Design the piece that holds a wheel's gearmotor in the side of a sealed plastic tub and supports its shaft. Distances run outward from the tub's collar face. The collar has a 45 mm bore, an O-ring gland 50.2 mm across and 1.5 mm deep, and four holes for 4.2 mm screws on a 35 mm radius, at 45° to the motor's. The gearmotor is 42 mm across, with its face at 0, a pilot 25 mm across and 2 mm high, four M4 threads on a 17.5 mm radius and a 12 mm shaft. A 6801 bearing (12 × 21 × 5) and a shaft seal (12 × 21 × 4) go round the shaft, and the wheel's hub starts at 16 mm. The wheel runs 31 mm out; it may carry the mower's whole 110 N and pass 6 N m. Wet grass and hose water reach the outside. 60,000 a year.

The wheel's load acts 31 mm out, so a bearing outboard of the gearbox takes it, with only the seal beyond it, in a seat that doesn't creep. That calls for metal, and at this volume for die-cast A380.

A 3.5 mm flange lies on the collar and presses the O-ring. A spigot 44.7 mm across centres it in the bore, and its inside takes the gearbox. Four ears carry the outer screws; 6 N m puts 6 / (4 × 0.035) = 43 N on each.

The central boss, 27.6 mm across, ends at 13.2 mm, short of the hub. The bearing enters from the motor's side against a shoulder, and the gearbox shuts it in. The seal enters from outside. Both seats are bored after casting, as cast draft would spoil their fit.

The M4 holes are narrowest, 4.2 mm, at the outer face, where bonded seals lie under the screw heads.

CAD program (FreeCAD, mm):

```python
"""Motor mount."""

import math
import FreeCAD as App
import Part
from FreeCAD import Vector

BIG = (4.2, 16, 3.3, 4.6, 8.6)
MOUNT_T = 3.5
MOUNT_BORE = 45
MOUNT_SCREW_R = 35
GEAR_SCREW_R = 17.5
SEAT_6801 = (21 - 0.01) / 2  # the radius of the axle bearing's seat, bored 21 K7; a shoulder and the gearbox shut the ring in


def tan(degrees):
    return math.tan(math.radians(degrees))


SEAT_Z = 2.2
OIL_SEAL_Z = 8.7


def section(corners, inset=0.0, z=0.0):
    """A wire at height z: a convex, counterclockwise polygon with round corners, moved inward by inset."""
    p = [Vector(c[0], c[1], z) for c in corners]
    edges, ends = [], []
    for k, corner in enumerate(corners):
        a, b = (p[k] - p[k - 1]).normalize(), (p[(k + 1) % len(p)] - p[k]).normalize()
        at = p[k] + Vector(-a.y - b.y, a.x + b.x, 0) * (inset / (1 + a.dot(b)))
        r = corner[2] - inset if len(corner) > 2 else 0.0
        half_turn = math.acos(a.dot(b)) / 2
        ends.append((at - a * (r * math.tan(half_turn)),
                     at + (b - a).normalize() * (r * (1 / math.cos(half_turn) - 1)),
                     at + b * (r * math.tan(half_turn))))
    for (start, mid, end), following in zip(ends, ends[1:] + ends[:1]):
        if (end - start).Length > 1e-6:
            edges.append(Part.Arc(start, mid, end).toShape())
        edges.append(Part.LineSegment(end, following[0]).toShape())
    return Part.Wire(edges)


def prism(corners, z0, z1, draft=1.0):
    """A section lofted from z0 to z1, narrowing by its draft on the way."""
    return Part.makeLoft([section(corners, 0, z0), section(corners, abs(z1 - z0) * tan(draft), z1)], True, True)


def peg(d, z0, z1, draft):
    """A round boss or hole that is d across at z0 and narrows toward z1."""
    high = abs(z1 - z0)
    return Part.makeCone(d / 2, d / 2 - high * tan(draft), high, Vector(0, 0, z0), Vector(0, 0, z1 - z0))


def polar(shape, radius, start=0):
    """Four copies of a shape around Z, the first at the start angle."""
    moved = shape.translated(Vector(radius, 0, 0))
    return [moved.rotated(Vector(0, 0, 0), Vector(0, 0, 1), start + 90 * k) for k in range(4)]


def revolved(*corners):
    """A profile in the XZ plane, as (r, z), revolved about Z."""
    points = [Vector(r, 0, z) for r, z in corners]
    return Part.Face(Part.makePolygon(points + points[:1])).revolve(Vector(0, 0, 0), Vector(0, 0, 1), 360)


mount = peg(60, 0, MOUNT_T, 2)
lug = prism([(-9, -8), (5.5, -5.5, 4), (5.5, 5.5, 4), (-9, 8)], 0, MOUNT_T, draft=2)
mount = mount.multiFuse([peg(27.6, 0, OIL_SEAL_Z + 4.5, 1.5), peg(MOUNT_BORE - 0.3, 0, -3, 2)]
                        + polar(lug, MOUNT_SCREW_R, 45)).removeSplitter()

holes = polar(peg(BIG[3], 0, MOUNT_T, -3), MOUNT_SCREW_R, 45)
holes += polar(peg(4.2, MOUNT_T, 0, -3), GEAR_SCREW_R)  # narrowest under the bonded seal
for hole in holes:
    mount = mount.cut(hole)

mount = mount.cut(revolved(
    (0, -3), (21.25, -3), (21.1, 0), (12.7, 0), (12.55, SEAT_Z - 0.1), (10.8, SEAT_Z - 0.1), (SEAT_6801, SEAT_Z + 0.3),
    (SEAT_6801, SEAT_Z + 5), (9.1, SEAT_Z + 5),  # bearing 6801
    (9, OIL_SEAL_Z), (SEAT_6801, OIL_SEAL_Z), (SEAT_6801, OIL_SEAL_Z + 4), (11, OIL_SEAL_Z + 4.5), (0, OIL_SEAL_Z + 4.5)))  # shaft seal 12 x 21 x 4

result = mount.removeSplitter()
Part.show(result)
```
